This piece is the stem of a prosthetic thumb. It surrounds the motor and carries the thumb's tip on the metal drive base.

z runs along the stem from the base's origin, y toward the thumb's back.

- Base: 16.6 mm wide, bevelled from y = 10.9 to a back face 6.8 mm wide at y = 16.4, ending at z = 16.7. Its tongue, x = ±3.5, y = -3 to 3.5, goes on to z = 31. Tapped holes at z = 14.4: M2 in the tongue's front and M1.6 in the back, both at x = 0, and M1.6 in the side x = -8.3, at y = 8.6.
- Motor: 12 mm, axis at y = 10.4, from z = 16.7 to 56.7. Its flange, 1.2 mm thick, lies on the base's end and has two ears of 1.8 mm radius at x = ±6, y = 5.4. It must carry no load.
- Its 2.3 mm lead, plug of 7.9 x 3.7 x 1.3 mm already on, turns round beyond the motor and comes back down to the heel.
- Tip: meets the stem at z = 48.5, on two 2 mm cross pins at z = 58.8, y = 4.2 and 14.4.
- A rubber boot grips the stem with an inner bead, 2 mm wide, at z = 44.6. It must not touch the worm below z = 12.

The grip brings 4.2 N m at z = 16.7, toward the back. 150 a year.

Bores, a lead channel and a free outer shape in one piece call for powder printing, and PA12 is tough enough for the grip.

The sleeve slides over the base and its tongue, and three screws hold it. A hood goes on past the worm to z = -5 and keeps the boot away. From z = 8 its end lies on the base's cheeks without play, so it props the sleeve against the 4.2 N m. But a powder print is only true to about 0.3 mm, so a seat drawn to the base's own size can come out that much too loose to prop, or too tight to slide on. The seat is therefore drawn 0.3 mm tighter than the base, 0.4 mm on the bevels, and each one is scraped to fit its base. Round the base's end and the tongue the play is 0.1 mm a side at most, too little for such a print, so the sleeve is scraped there too where it binds.

Plastic still bends. I estimate 0.3 mm, to be tested. The motor's bore is 12.4 mm, and beyond z = 34 it is 0.6 mm wider toward the pad, so the sleeve can give without leaning on the motor.

The lead lies in a channel open to the front, so it is laid in with its plug on. The channel is 2.6 mm wide, and 2.1 mm from z = 22 to 27, where it grips the lead. A slot over the motor's end lets the plug through.

A groove 1 mm deep takes the boot's bead. Above z = 48.5 a spigot, 17.2 mm wide, enters the tip and takes the cross pins.

The model, in build123d:

```python
"""Thumb sleeve. It carries the shell on the thumb's base, round the motor.

The sleeve stands as in the brief. Sizes of the base, the drive and the motor's lead, and HOOD_SEAT, count x and z the other way; "over" or a minus sign turns them round.
"""

import math
from bisect import bisect
from itertools import accumulate
from typing import NamedTuple
from build123d import *

class Drive(NamedTuple):
    """A single-start worm on its spindle, and its wheel. z runs along the worm."""
    module: float  # along the worm
    teeth: int
    gaps: range  # those of the wheel's that the worm reaches
    worm_d: float  # at the pitch line
    wheel_width: float
    pin: tuple  # drive pin: diameter, length, distance from the wheel's axis
    seat: tuple  # of the worm on the spindle: diameter, flat
    journal_d: float
    thrust: tuple  # ball bearing: bore, diameter, height, ball
    floor: tuple  # of the base: top, bottom
    bridge: tuple  # of the base: bottom, top

    lead = property(lambda self: math.pi * self.module)
    pitch_r = property(lambda self: self.teeth * self.module / 2)
    wheel_r = property(lambda self: self.pitch_r + DEDENDUM * self.module)
    centres = property(lambda self: self.pitch_r + self.worm_d / 2)
    throat_r = property(lambda self: self.worm_d / 2 - self.module)
    crest_d = property(lambda self: self.worm_d + 2 * self.module)
    root_d = property(lambda self: self.worm_d - 2 * DEDENDUM * self.module)
    root_flat = property(lambda self: self.lead / 2 - 2 * DEDENDUM * self.module * FLANK + BACKLASH / 2)
    stub_d = property(lambda self: self.root_d - 0.2)
    worm_ends = property(lambda self: (self.floor[0] + self.thrust[2], self.bridge[0] - BUSH_FLANGE[1] - 0.1))
    journal_seat = property(lambda self: self.journal_d + 2 * BUSH_WALL)


FLOOR_TOP, FLOOR_BOTTOM, BRIDGE_BOTTOM, BRIDGE_TOP, DOWEL_D, DRIVE_PIN_R = -9.4, -15, 4, 7, 2, 4.15
FINGER_DRIVE = Drive(module=0.6, teeth=23, gaps=range(-7, 2), worm_d=7, wheel_width=4.5, pin=(DOWEL_D, 10, DRIVE_PIN_R), seat=(4, 1.6), journal_d=5, thrust=(4, 9, 4, 1.6),
                     floor=(FLOOR_TOP, FLOOR_BOTTOM), bridge=(BRIDGE_BOTTOM, BRIDGE_TOP))
THUMB_DRIVE = Drive(module=0.8, teeth=27, gaps=range(-4, 5), worm_d=9.2, wheel_width=6, pin=(3, 12, 6.5), seat=(5, 2.1), journal_d=6, thrust=(6, 12, 4.5, 2), floor=(-12.1, -16.7), bridge=(4.5, 7.5))
FLANK = math.tan(math.radians(20))
DEDENDUM = 1.25
BACKLASH = 0.06
WORM_Y = FINGER_DRIVE.centres
BUSH_WALL = 0.5
BUSH_FLANGE = (5.5, 0.5)
MOTOR_D = 12
MOTOR_LENGTH = 40
MOTOR_EAR = (6, -5, 1.8)
MOTOR_FLANGE = 1.2
LEAD_D, LEAD_AT = 2.3, (2.5, WORM_Y + 1.7)  # six cores of AWG 28 in a jacket, and where they leave the encoder
BASE_HALF, BASE_BACK, BASE_SHOULDER, BASE_BACK_HALF = 8.3, 15.7, 10.2, 3.4
LOBE_R = 5.2
TONGUE_HALF = 3.5
TONGUE_FRONT = -3
TONGUE_BACK = 3.5
TONGUE_END = -26
TOE_END = -31
BACK_SCREW_Z = -11.6
SIDE_SCREW = (8.6, -12)
BACK_SCREW_Y = 17.8
SIDE_SCREW_X = 9.6
LEAD_WAY, LEAD_PINCH, LEAD_SQUEEZE, PLUG_WAY = (6, 1.2), (22, 27), 0.2, 3.2  # in the sleeve: x, y of the channel; z0, z1 where it grips
THUMB_BASE_BACK = 16.4
THUMB_BASE_SHOULDER = 10.9
THUMB_SCREW_Z, THUMB_BACK_SCREW_Y = -14.4, 18.5
SLEEVE_START, HOOD_FRONT, HOOD_SEAT = 12.2, 4, -8  # below the sleeve a hood keeps the boot off the worm; from its seat on it lies on the base's cheeks and props the sleeve
SEAT_STOCK = 0.3  # the seat is drawn so much tighter than the base, as a print may come out so much too wide, and is scraped to fit
SLEEVE_GIVE, GIVE_START = 0.6, 34  # beyond the base's tongue the motor's bore is wider toward the pad, so that the sleeve bends under the grip without leaning on the motor
SLEEVE = [(z, -h, h, y0, y1, 2.4, n, 7.5) for z, h, y0, y1, n in ((-5, 10.4, -5.2, 18, 2.6), (-2, 10.9, -5.2, 18.8, 2.9), (SLEEVE_START, 11.4, -5.2, 19.2, 3.2), (20, 11.4, -5, 19.4, 3.2), (32, 11.2, -4.4, 19.3, 3), (48.5, 10.9, -3.5, 18.9, 2.6))]  # along the stem
THUMB_SPIGOT, SPIGOT_END, CROSS_PINS, CROSS_PIN_Z = (8.6, -1.9, 16.2), 60.9, ((14.4, 18), (4.2, 20)), 58.8  # pins: place across the stem, length
BEAD_Z = 44.6
BEAD_WIDTH = 2
BEAD_DEPTH = 1


def belt(circles):
    """The face inside a belt laid anticlockwise round circles (u, v, r); a negative r lies outside it, and none is a corner."""
    circles = [(*c, 0)[:3] for c in circles]
    spot = lambda c, a: Vector(c[0] + c[2] * math.sin(a), c[1] - c[2] * math.cos(a))
    pairs = list(zip(circles, circles[1:] + circles[:1]))
    ways = [math.atan2(b[1] - a[1], b[0] - a[0]) + math.asin((a[2] - b[2]) / math.dist(a[:2], b[:2])) for a, b in pairs]
    edges = []
    for (a, b), here, then in zip(pairs, ways, ways[1:] + ways[:1]):
        edges.append(Edge.make_line(spot(a, here), spot(b, here)))
        if b[2]:
            sweep = (then - here) % math.tau if b[2] > 0 else -((here - then) % math.tau)
            edges.append(Edge.make_three_point_arc(spot(b, here), spot(b, here + sweep / 2), spot(b, then)))
    return Face(Wire(edges))


def rounded(corners):
    """The face of an anticlockwise polygon whose corners (u, v, r) are rounded."""
    circles = []
    for a, b, c in zip(corners[-1:] + corners, corners, corners[1:] + corners[:1]):
        p, q = (Vector(*a[:2]) - Vector(*b[:2])).normalized(), (Vector(*c[:2]) - Vector(*b[:2])).normalized()
        r = b[2] if len(b) > 2 else 0
        centre = Vector(*b[:2]) + ((p + q).normalized() * r / math.sin(math.radians(p.get_angle(q)) / 2) if r else Vector())
        circles.append((centre.X, centre.Y, math.copysign(r, q.cross(p).Z)))
    return belt(circles)


def across(face, x0, x1):
    """A side sketch (y, z) as a solid from x0 to x1."""
    return Solid.extrude(Plane.YZ.offset(x0) * face, (x1 - x0, 0, 0))


def block(x0, x1, y0, y1, z0, z1):
    return Solid.make_box(x1 - x0, y1 - y0, z1 - z0, Plane((x0, y0, z0)))


def rod(d, start, along, length):
    return Solid.make_cylinder(d / 2, length, Plane(start, z_dir=along))


def countersunk(start, along, length):
    """The room for an M1.6 countersunk screw whose head's face lies at start."""
    plane = Plane(start, z_dir=along)
    return Solid.make_cylinder(0.9, length, plane).fuse(Solid.make_cone(1.6, 0.9, 0.7, plane.offset(0.2)), Solid.make_cylinder(1.6, 2.2, plane.offset(-2)))


def section(z, x0, x1, y0, y1, front, back, mid, shoulder=0, spans=12):
    x, half, edges = (x0 + x1) / 2, (x1 - x0) / 2, []
    for high, powers in ((y1 - mid, (shoulder or back, back)), (y0 - mid, (front, front))):
        if not powers[0]:
            corners = [(x1, mid, z), (x1, mid + high, z), (x0, mid + high, z), (x0, mid, z)]
            edges += [Edge.make_line(a, b) for a, b in zip(corners, corners[1:])]
            continue
        turns = [(k * math.pi / 400, powers[k > 200]) for k in range(401)]
        fine = [Vector(x + half * math.copysign(abs(math.cos(t)) ** (2 / power), math.cos(t)), mid + high * (math.sin(t) ** (2 / power) if 0 < k < 400 else 0), z) for k, (t, power) in enumerate(turns)]
        run = [0, *accumulate((b - a).length for a, b in zip(fine, fine[1:]))]
        spots = [(bisect(run, s := run[-1] * k / spans) - 1, s) for k in range(1, spans)]
        points = [fine[0], *(fine[i] + (fine[i + 1] - fine[i]) * ((s - run[i]) / (run[i + 1] - run[i])) for i, s in spots), fine[-1]]
        ends = [Vector(0, math.copysign(run[-1] / spans, sign * high), 0) for sign in (1, -1)]
        edges.append(Edge.make_spline(points, ends, parameters=list(range(spans + 1)), scale=False))
    return Wire(edges)


def even(rows, count, size=lambda a, b: math.hypot(b[0] - a[0], max(abs(v - u) for u, v in zip(a[1:5], b[1:5])))):
    """Rows at even steps, on curves that pass through the given ones and never overshoot them."""
    steps = [size(a, b) for a, b in zip(rows, rows[1:])]
    rates = [[(v - u) / h for u, v in zip(a, b)] for a, b, h in zip(rows, rows[1:], steps)]
    slopes = [rates[0], *([2 * p * q / (p + q) if p * q > 0 else 0 for p, q in zip(a, b)] for a, b in zip(rates, rates[1:])), rates[-1]]
    out = []
    for i in range(count):
        s, k = i * sum(steps) / (count - 1), 0
        while k < len(steps) - 1 and s > steps[k]:
            s, k = s - steps[k], k + 1
        t, h = s / steps[k], steps[k]
        out.append([(1 + 2 * t) * (1 - t) ** 2 * a + t * (1 - t) ** 2 * h * p + t * t * (3 - 2 * t) * b + t * t * (t - 1) * h * q for a, b, p, q in zip(rows[k], rows[k + 1], slopes[k], slopes[k + 1])])
    return out


def laid(rows, wall=0, dome=0, barrel=0, past=0, count=20):
    """The rows of a body, or of the room that a wall leaves in it; its upper end closes as a dome or as a barrel about x."""
    slope = lambda k, i: (rows[min(k + 1, len(rows) - 1)][i] - rows[max(k - 1, 0)][i]) / (rows[min(k + 1, len(rows) - 1)][0] - rows[max(k - 1, 0)][0])
    rows = [[r[0], *(r[i] + wall * math.hypot(1, slope(k, i)) * (1 if i % 2 else -1) for i in range(1, 5)), *r[5:]] for k, r in enumerate(rows)]
    rows[0][0] -= past
    if not dome + barrel:
        rows[-1][0] += past
        return even(rows, count)
    fine, tip, depth, closed = even(rows, 400), rows[-1][0] - wall, dome + barrel - wall, []
    for z, x0, x1, y0, y1, front, back, mid in fine:
        f = math.sqrt(max(1 - (max(z - tip + depth, 0) / depth) ** 2, 0))
        if f > 0.16:
            closed.append([z, x0 * (f if dome else 1), x1 * (f if dome else 1), mid + (y0 - mid) * f, mid + (y1 - mid) * f, front, back, mid])
    return even(closed, count + 8)


def body(rows, spans=12, **how):
    return Solid.make_loft([section(*row, spans=spans) for row in laid(rows, **how)])


def base_plan(play=0, shoulder=BASE_SHOULDER, back=BASE_BACK):
    half, front = BASE_HALF + play, -LOBE_R - 5
    return rounded([(-half, front), (half, front), (half, shoulder + play), (BASE_BACK_HALF + play, back + play), (-BASE_BACK_HALF - play, back + play), (-half, shoulder + play)])


def motor_flange(play=0):
    x, y, r = MOTOR_EAR
    return belt([(0, 0, MOTOR_D / 2 + play), (-x, y, r + play), (x, y, r + play)])


def cover_screw_holes(back=(BACK_SCREW_Y, BACK_SCREW_Z), side=SIDE_SCREW):
    return [countersunk((0, *back), (0, -1, 0), 4), countersunk((SIDE_SCREW_X, *side), (-1, 0, 0), 2)]


def thumb_spigot(play=0):
    half, front, back = THUMB_SPIGOT
    return Solid.extrude(Face(section(SLEEVE[-1][0] - 1, -half - play, half + play, front - play, back + play, 2.8, 2.8, 7, spans=8)), (0, 0, SPIGOT_END - SLEEVE[-1][0] + 1 + play))


def cross_pin_holes():
    return [rod(DOWEL_D, (-15, y, CROSS_PIN_Z), (1, 0, 0), 30) for y, _ in CROSS_PINS]


def cuff_band(depth, play=0):
    """All that lies round the sleeve at the height of the cuff's bead, down to that depth under its face."""
    z, x0, x1, y0, y1, *shape = min(laid(SLEEVE, count=80), key=lambda row: abs(row[0] - BEAD_Z))
    waist = Face(section(BEAD_Z - 3, x0 + depth, x1 - depth, y0 + depth, y1 - depth, *shape))
    return block(-14, 14, -7, 22, BEAD_Z - BEAD_WIDTH / 2 - play, BEAD_Z + BEAD_WIDTH / 2 + play) - Solid.extrude(waist, (0, 0, 6))


def flange_room():
    return Solid.extrude(Pos(0, WORM_Y, FLOOR_BOTTOM + 1) * motor_flange(0.3), (0, 0, -MOTOR_FLANGE - 1.3))


over, bottom, room = Rot(0, 180, 0), THUMB_DRIVE.floor[1], MOTOR_D + 0.4
motor_end, (x, y), (low, high), wide, narrow = MOTOR_LENGTH - bottom + 0.3, LEAD_WAY, LEAD_PINCH, LEAD_D / 2 + 0.15, (LEAD_D - LEAD_SQUEEZE) / 2
with BuildPart() as sleeve:
    add([body(SLEEVE, count=16), thumb_spigot()])
    add([block(-15, 15, -10, HOOD_FRONT, -10, SLEEVE_START), cuff_band(BEAD_DEPTH, 0.1)], mode=Mode.SUBTRACT)
    behind_cheeks = across(rounded([(0.8, bottom), (20, bottom), (20, 10), (-17.6, 10)]), -12, 12)
    for play, depth in ((-SEAT_STOCK, 25), (0.1, HOOD_SEAT - bottom)):
        add(over * (Solid.extrude(Pos(0, 0, bottom) * base_plan(play, THUMB_BASE_SHOULDER, THUMB_BASE_BACK), (0, 0, depth)) & behind_cheeks), mode=Mode.SUBTRACT)
    add(over * block(-TONGUE_HALF - 0.1, TONGUE_HALF + 0.1, TONGUE_FRONT, TONGUE_BACK + 0.1, TOE_END - 0.5, 0), mode=Mode.SUBTRACT)
    add([over * Pos(0, 0, bottom - FLOOR_BOTTOM) * flange_room(), block(-TONGUE_HALF - 0.1, TONGUE_HALF + 0.1, 0, WORM_Y, 0, -TONGUE_END)], mode=Mode.SUBTRACT)
    add([rod(room, (0, WORM_Y, motor_end), (0, 0, -1), 70), block(-4.2, 4.2, WORM_Y, 20, SLEEVE[-1][0], motor_end)], mode=Mode.SUBTRACT)
    extrude(Pos(0, 0, GIVE_START) * belt([(0, WORM_Y - give, room / 2) for give in (0, SLEEVE_GIVE)]), amount=motor_end - GIVE_START, dir=(0, 0, 1), mode=Mode.SUBTRACT)
    # the plug passes a slot over the motor; the lead turns in the thumb's tip, is laid into an open channel, and is pressed into its narrow part
    extrude(Pos(0, 0, motor_end - 1) * belt([(-LEAD_AT[0], LEAD_AT[1], PLUG_WAY / 2), (x, y, PLUG_WAY / 2)]), amount=10, dir=(0, 0, 1), mode=Mode.SUBTRACT)
    add([block(x - half, x + half, -8, y + wide, z0, z1) for half, z0, z1 in ((wide, 0, low), (narrow, low, high), (wide, high, 70))], mode=Mode.SUBTRACT)
    add([over * hole for hole in cover_screw_holes((THUMB_BACK_SCREW_Y, THUMB_SCREW_Z), (SIDE_SCREW[0], THUMB_SCREW_Z))], mode=Mode.SUBTRACT)
    add([over * rod(d, (0, y, THUMB_SCREW_Z), (0, -1, 0), 6) for d, y in ((2.2, 0), (4.4, TONGUE_FRONT - 2))], mode=Mode.SUBTRACT)
    add(cross_pin_holes(), mode=Mode.SUBTRACT)

result = sleeve.part
```
